Background: the frame of a rail cart has two side beams under a 12 mm top plate. This part ties them together at each end of the cart.

Requirements:
- It fits between the side beams' webs, which are 1,330 mm apart and 140 high, and is welded to them and to the top plate.
- A folding stay on the top plate, 100 mm off the middle, presses down with 6 kN during maintenance.
- At the rear, two brackets 60 mm wide are welded underneath, 435 mm off the middle. They bring up to 7 kN from the drive, up or down, never together with the stay's load.
- A junction box screws to the side facing the cart's end with two M5 screws, 50 mm either side of the middle and 7 mm below mid-height.
- One design serves both ends; 40 a year.

The part is a short beam with a flat face for a box and a broad underside for brackets. A rolled channel, UPN 140 in S355, offers both, and it only needs sawing to 1,330 mm and two threads. It is 140 x 60, with a 7 mm back and tapered flanges of 10 mm on average; the program draws 8 mm throughout, which is not a rolled size.

Its height fills the space beside the webs, so it meets the top plate above and ends level with them below. The back of the channel faces the cart's end and takes the junction box in two M5 threads through its 7 mm wall. The lower flange is as wide as the 60 mm brackets.

The stay's 6 kN, taken as acting on a simply supported beam, makes 1.95 kN m. The channel's section modulus is about 78,000 mm³ as drawn and 86,000 mm³ as rolled, so the stress is at most 25 MPa even without help from the top plate. The drive's 7 kN acts closer to a support and makes about two thirds of that moment.

CAD program (build123d, mm):

```python
"""End beam, drawn lying on its back: x runs along it from its middle, y points up from its mid-height, and the junction box's face lies on z = 0."""

from build123d import *

RAIL_TOP = 20  # the cart stands on its wheel flanges; 24 kg/m rails at 1200 inner gauge would reach this high
BODY_TOP = RAIL_TOP + 515
PLATE = 12
UNDER = BODY_TOP - PLATE
STOP_Z = 446
WEB_H = 140
WEB_IN = 665
FLANGE_TOP = UNDER - WEB_H
CROSS_X = 900
CHANNEL = (WEB_H, 60, 8)
LANE_Y = 620
LANE_Z = FLANGE_TOP + WEB_H / 2
GROMMET_HOLE = 60
TRAY_Y = 345
TRAY_FLANGE = 40
TRAY_SCREWS = [(CROSS_X + x, s * (TRAY_Y + TRAY_FLANGE / 2)) for x in (22, 48) for s in (-1, 1)]
JUNCTION_SCREW = 50
X, Y, Z = Vector(1, 0, 0), Vector(0, 1, 0), Vector(0, 0, 1)
BASE = (Align.CENTER, Align.CENTER, Align.MIN)
FOOT = (Align.CENTER, Align.MIN)


def at(origin, x=X, z=Z):
    return Plane(origin, x, z).location


def mirrored(*points):
    return [(s * u, v) for u, v in points for s in (-1, 1)]


junction = True

height, width, wall = CHANNEL
with BuildPart() as beam:
    with BuildSketch(Plane.YZ):
        Rectangle(height, width, align=FOOT)
        with Locations((0, wall)):
            Rectangle(height - 2 * wall, width, align=FOOT, mode=Mode.SUBTRACT)
    extrude(amount=WEB_IN, both=True)
    with Locations(*mirrored((JUNCTION_SCREW, STOP_Z - LANE_Z) if junction else (LANE_Y, 0))):
        Cylinder((5 if junction else GROMMET_HOLE) / 2, wall, align=BASE, mode=Mode.SUBTRACT)
    if not junction:
        with Locations(*[at((y, -height / 2, x - CROSS_X), X, Y) for x, y in TRAY_SCREWS]):
            Cylinder(6 / 2, wall, align=BASE, mode=Mode.SUBTRACT)

result = beam.part
```
